First reduction after the motor of a small servo. The wheel turns at about 2,520 rpm and carries 0.04 N·m at stall, in grease. It needs a ratio of 49:9.

Take the gear's lower thrust plane as datum, Z up, mm. The gear deck lies at Z −0.05; on the axis it holds a flush bush of Ø3.6 that takes the thrust.
- Motor pinion: brass, module 0.3, 9 teeth, 20°, profile shift +0.45, axis 8.7 away, teeth from Z −1.15 to 1.35.
- Centre pinion, to be joined to this wheel: hardened tooth stubs on Ø3.03, from Z 0 to a shoulder at Z 1.0.
- The next wheel turns above Z 1.4 and overlaps this one.
- The output gear's hub, Ø14, turns above Z 1.35 and overlaps it too, its axis 10.75 away on the side opposite the motor.

Yearly need: 30,000.

With little height and little load, this can be a thin disc. It has 49 teeth in module 0.3, with a shift of −0.45 to hold the 8.7 distance. At stall the tooth force is only 0.04 / 0.00735 = 5.4 N, so a face of 0.8 will do, and the next wheel stays 0.4 above, the output gear 0.35.

A hub of Ø5, 0.2 high, lifts the teeth off the deck. Only the hub and the pinion's end rub, near the axis, where the speed is low. It also makes the Ø3.0 bore 1.0 long, the full length of the stubs that bite into it.

The material is brass, which cuts cleanly at this size and is soft enough for the stubs. The disc is too thin to grip a second time on the lathe, so the blank is finished on the bar and parted at its hub, then hobbed.

CAD program (CadQuery, mm):

```python
"""First wheel."""

from math import acos, cos, pi, radians, sin, tan
import cadquery as cq

FIRST_WHEEL = (0.3, 49, -0.45, 20)  # module, count, shift, angle
BACKLASH = 0.015
EDGE = 0.1
FIRST_FACE = 0.8
FIRST_HUB_D = 5
FIRST_HUB_H = 0.2
FIRST_SEAT = 3


def root_radius(teeth):
    module, count, shift, _ = teeth
    return module * (count / 2 - 1.25 + shift)


def tip_radius(teeth):
    module, count, shift, _ = teeth
    return module * (count / 2 + 1 + shift)


def polar(radius, angle):
    return radius * cos(angle), radius * sin(angle)


def toothed(teeth, z):
    """Involute outline with rounded roots at height z, one tooth on +X."""
    module, count, shift, angle = teeth
    pressure = radians(angle)
    pitch = module * count / 2
    base, tip, root = pitch * cos(pressure), tip_radius(teeth), root_radius(teeth)
    foot = root + module / 4
    half = (pi / 2 + 2 * shift * tan(pressure)) / count - BACKLASH / (2 * pitch) + tan(pressure) - pressure
    radii = [foot + (tip - foot) * (step / 4) ** 1.5 for step in range(5)]
    flank = [(r, half - tan(acos(base / r)) + acos(base / r)) for r in radii]
    step, heel = 2 * pi / count, flank[0][1]

    outline = cq.Workplane("XY").workplane(offset=z).moveTo(*polar(foot, -heel))
    for tooth in range(count):
        middle = tooth * step
        rising = [polar(r, middle - a) for r, a in flank]
        falling = [polar(r, middle + a) for r, a in reversed(flank)]
        outline = (
            outline.spline(rising[1:], includeCurrent=True)
            .threePointArc(polar(tip, middle), falling[0])
            .spline(falling[1:], includeCurrent=True)
            .threePointArc(polar(root, middle + step / 2), polar(foot, middle + step - heel))
        )
    return outline.close()


def seat(diameter, mouth, bottom, lead_in):
    """A straight bore from the height mouth down to the height bottom, with its lead-in."""
    r = diameter / 2
    points = [(0, mouth), (r + lead_in, mouth), (r, mouth - lead_in), (r, bottom), (0, bottom)]
    return cq.Workplane("XZ").polyline(points).close().revolve(360, (0, 0, 0), (0, 1, 0))


result = (
    cq.Workplane("XY")
    .circle(FIRST_HUB_D / 2)
    .extrude(FIRST_HUB_H)
    .union(toothed(FIRST_WHEEL, FIRST_HUB_H).extrude(FIRST_FACE))
    .cut(seat(FIRST_SEAT, FIRST_HUB_H + FIRST_FACE, 0, EDGE))
)
```
